- Spins under a small motor and breaks the spray liquid into drops.
- Datum: the motor's lower face; depths are below it.
- Shaft: 5 mm round down to 5.5, then with one flat 0.5 mm deep to 10.5, then an M3 thread to 17.
- Feed plate above: underside at 6.2, with an 11.4 mm hole round the shaft and eight 2.4 mm jets on a 9.3 mm radius.
- A hood 80 mm across surrounds the feed plate; its rim ends at 7. The drops must leave below that rim.
- 6 L/min at 12,000 rpm. The motor gives 0.2 N·m steadily.
- Water-based spray mix, fine grit.
- 60,000 a year.

Torque limits the diameter. Liquid that leaves at rim speed takes mass flow × speed × radius². For 76 mm that is 0.1 × 1,257 × 0.038² = 0.18 N·m, just under the motor's 0.2.

Vanes and pins in one piece suit injection moulding. PA6-GF30 is strong enough, as the 48 m/s rim loads a 2 mm plate with only a few MPa. Every upright feature has draft and points up, so the mould opens along the shaft.

The jets land inside the vanes, which start at 12 mm radius. Eighteen vanes, 3 mm high, bring the liquid up to speed, and 36 pins of 2 mm near the rim break it up. The vane tops clear the feed plate by 0.8 mm.

The 10 mm hub passes into the plate's hole with 0.7 mm all round. Its bore has the shaft's flat and is 0.04 mm tight, so the disc can't slip or rattle. A nut on the M3 end keeps it on. An M3 nut is 5.5 mm across flats, so with the 4.96 mm bore right through, the flats would overlap the disc by only 0.27 mm, which the nut's chamfer can use up. So the flatted bore ends at 10.5, with only a 3.2 mm round hole through the last 1.5 mm. The flats overlap that floor by 1.15 mm, and the nut clamps it against the shoulder above the thread. The bore's mouth is widened to 5.4 mm for 0.3 mm, so that the hub can't land on the end of the shaft's flat before the floor seats.

The model, in FreeCAD:

```python
"""Atomizer disc. Vanes fling the liquid against a ring of pins, which break it up."""

import math
import FreeCAD as App
import Part
from FreeCAD import Vector

Z = Vector(0, 0, 1)
PLASTIC_PRESS = 0.04
DISC_D = 76
DISC_Z = -12
DISC_HUB_Z = -5.5


def oblong(width, height, z, at=(0, 0)):
    corners = [Vector(at[0] + a * width / 2, at[1] + b * height / 2, z) for a, b in ((1, 1), (-1, 1), (-1, -1), (1, -1))]
    return Part.makePolygon(corners + corners[:1])


def circle_of(radius, count, start=0):
    return [(radius * math.cos(a), radius * math.sin(a)) for a in (math.radians(start + 360 * k / count) for k in range(count))]


def pad(width, height, start, end, draft, at=(0, 0)):
    """An oblong that has the given size at start and narrows by the draft toward end."""
    by = 2 * (end - start) * math.tan(math.radians(draft))
    return Part.makeLoft([oblong(width, height, start, at), oblong(width - by, height - by, end, at)], True, True)


def boss(d, start, end, at=(0, 0), draft=0):
    """A cylinder that is d across at start and narrows by the draft toward end."""
    length, base = end - start, Vector(*at, start)
    if not draft:
        return Part.makeCylinder(d / 2, length, base)
    return Part.makeCone(d / 2, d / 2 - length * math.tan(math.radians(draft)), length, base)


def around(shape, count):
    return [shape.rotated(Vector(0, 0, 0), Z, 360 * k / count) for k in range(count)]


def flatted_shaft(d, start, end):
    """A shaft with one flat, 0.5 deep."""
    return boss(d, start, end).cut(Part.makeBox(d, 2 * d, end - start, Vector(d / 2 - 0.5, -d, start)))


face = DISC_Z + 2
disc = boss(DISC_D, DISC_Z, face, draft=2)
hub = boss(10, face, DISC_HUB_Z, draft=1)
vanes = around(pad(21, 1.4, face, face + 3, 2, at=(22.5, 0)), 18)
pins = [boss(2, face, face + 3, at, 2) for at in circle_of(36, 36, 5)]
disc = disc.multiFuse([hub] + vanes + pins).removeSplitter()
disc = disc.cut(flatted_shaft(5 - PLASTIC_PRESS, DISC_Z + 1.5, 0))
disc = disc.cut(boss(3.2, DISC_Z, face))  # leaves a floor for the nut to clamp
disc = disc.cut(boss(5.4, DISC_HUB_Z - 0.3, 0))  # clears the end of the shaft's flat

result = disc
Part.show(result)
```
